Two toothed discs side by side drive each nylon link track of an indoor robot; design the one that takes the torque, up to 0.88 N m either way, from a hexagonal hub 12 mm across flats. The track has a 10.6 mm pitch, knuckles of 2 mm radius and windows 3.2 mm wide, and it wraps round 16 to a turn. Three posts on a 13 mm radius, 120 degrees apart, join this disc to its partner, two with M3 screws and one with M2.5, and the teeth of both must line up. Yearly need: 2,000.

Sixteen pitches of 10.6 mm give a pitch radius of 27.2 mm, so the track pulls with 0.88 / 0.0272 = 32 N. The knuckles rest on a root circle of 25.1 mm radius, and the teeth reach 28.5.

I laser-cut the disc from 2 mm 6061-T6, which leaves 0.6 mm each side in the track's windows. A tooth is 5 mm wide at its root. If one carries everything, it sees 32 × 3.4 / (2 × 5² / 6) = 13 MPa, so the teeth can be used as cut.

The hexagon is broached to 11.92 mm, because a laser edge would not hold a press fit of 0.08. The M2.5 hole is 2.7 mm, too small for an M3 screw, so the discs go together only with their teeth in line. Three windows between the post holes take out idle metal.

CAD program (CadQuery, mm):

```python
"""Inner sprocket disc. The hub is pressed into its broached hexagon, which takes all the torque without play"""

from math import cos, pi, radians, sin, sqrt, tau
import cadquery as cq

PLATE = 2
CLEAR, CLOSE = {2.5: 2.9, 3: 3.4, 4: 4.5, 6: 6.4}, {2.5: 2.7, 3: 3.2}  # clearance holes, and those that locate
LINK_PITCH = 10.6
KNUCKLE_R = 2
TEETH, TOOTH_ROOT, TOOTH_TIP, SPROCKET_D = 16, 5, 2.2, 57
PITCH_R = LINK_PITCH / 2 / sin(pi / TEETH)
TIE_R = 13
TIE_BOSS = 5
DISC_WINDOW = (9.5, 17)
HUB_AF = 12
HUB_GRIP = 0.08
ORIGIN, AXIS_END = (0, 0, 0), (0, 0, 1)


def ring(radius, count, start=0):
    return [(radius * cos(radians(start) + k * tau / count), radius * sin(radians(start) + k * tau / count)) for k in range(count)]


KEY_TIE, *TIES = ring(TIE_R, 3, -90)  # one standoff is M2.5, in holes that no M3 passes, so the discs go together only with their teeth in line


def sprocket_blank():
    """Toothed disc with three windows. The track's knuckles lie on the root circle, between the teeth."""
    root, tip = PITCH_R - KNUCKLE_R - 0.03, SPROCKET_D / 2
    foot = sqrt(root**2 - (TOOTH_ROOT / 2) ** 2) - 0.2
    tooth = (
        cq.Workplane("XY")
        .polyline([(foot, -TOOTH_ROOT / 2), (tip, -TOOTH_TIP / 2), (tip, TOOTH_TIP / 2), (foot, TOOTH_ROOT / 2)])
        .close()
        .extrude(PLATE)
        .edges("|Z and >X")
        .fillet(0.8)
    )
    disc = cq.Workplane("XY").circle(root).extrude(PLATE)
    for k in range(TEETH):
        disc = disc.union(tooth.rotate(ORIGIN, AXIS_END, k * 360 / TEETH))
    disc = disc.rotate(ORIGIN, AXIS_END, 180 / TEETH)

    windows = (
        cq.Sketch()
        .circle(DISC_WINDOW[1])
        .circle(DISC_WINDOW[0], mode="s")
        .parray(TIE_R, 0, 360, 3)
        .circle(TIE_BOSS, mode="s")
        .reset()
        .clean()
        .vertices()
        .fillet(0.6)
        .reset()
    )
    openings = cq.Workplane("XY").placeSketch(windows).extrude(PLATE).rotate(ORIGIN, AXIS_END, -90)
    return (
        disc.cut(openings)
        .faces(">Z")
        .workplane(origin=ORIGIN)
        .pushPoints(TIES)
        .hole(CLEAR[3])
        .faces(">Z")
        .workplane(origin=ORIGIN)
        .pushPoints([KEY_TIE])
        .hole(CLOSE[2.5])
    )


flats = HUB_AF - HUB_GRIP

hexagon = cq.Workplane("XY").polygon(6, flats / cos(pi / 6)).extrude(PLATE)

result = sprocket_blank().cut(hexagon)
```
